Wanted: the low-voltage coil for one limb of a 250 kVA oil-filled transformer. It gives 231 V at 6.42 V a turn, carries 361 A for good, and 9 kA for 2 s in a short.

Datum: the limb's axis. The coil is wound on a sleeve with a connecting bar on one end face, together 126 mm across the core's window and 182 mm the other way, with corners of 40 mm radius. Round it stands a barrier with an opening of 190 × 259 mm, the shorter side across the window and its middle 2.5 mm off the axis toward the end with the connecting bar. The opening also holds a second 5 mm bar, on the coil's outside at that same end; oil must rise between coil and barrier. The height between the end supports is 470 mm, and the bare conductor must stay 10 mm from both. Width across the window costs core steel; the other way there is more room. Oil reaches 100 °C. Price matters more than bulk. 4,500 a year.

231 / 6.42 gives 36 turns. Each is one turn of aluminium foil, 450 mm wide and 0.65 mm thick: 292 mm² at 1.2 A/mm². The foil fills the height but for 10 mm at each end. A short of 9 kA for 2 s warms it by about 30 K. Aluminium is cheaper than copper, and the room allows its larger section.

With 0.1 mm of paper a turn builds 0.75 mm, and all 36 build 27 mm. The coil is 180 mm across the window, which leaves 5 mm of oil on each side.

That is thick for heat to cross, so the winding is split into two halves of 18 turns, 13.5 mm each, with a 4 mm oil duct between them. The duct opens only at the two end faces, where there is room, and adds nothing across the window. Where it thins out at the corners, resin fills its tips.

The model, in CadQuery:

```python
"""LV coil. One foil from the start bar to the finish bar; the sticks of the two end ducts are wound in at half its turns."""

import cadquery as cq

EYE_X = 126
EYE_Y = 182
EYE_R = 40
LV_INNER = (0, 13.5, 0, 0)
LV_OUTER = (13.5, 27, 1, 0)
LV_H = 450
END_DUCT = 4
DUCT_TIPS, DUCT_TIP_R = (152, 112), 12


def coil_shell(layer, height):  # turns and layer paper are drawn as one solid
    """A layer of the coil pack."""
    near, far, ducts, bulge = layer

    def block(distance):
        return (
            cq.Workplane("XY", origin=(0, -bulge / 2, 0))
            .rect(EYE_X + 2 * distance, EYE_Y + 2 * (distance + ducts * END_DUCT) + bulge)
            .extrude(height)
            .edges("|Z")
            .fillet(EYE_R + distance)
        )

    return block(far).cut(block(near))


# the layer paper's resin fills the thin tips of the ducts
tips = cq.Workplane("XY").rarray(*DUCT_TIPS, 2, 2).circle(DUCT_TIP_R).extrude(LV_H)

result = coil_shell(LV_INNER, LV_H).union(coil_shell(LV_OUTER, LV_H)).union(tips)
```
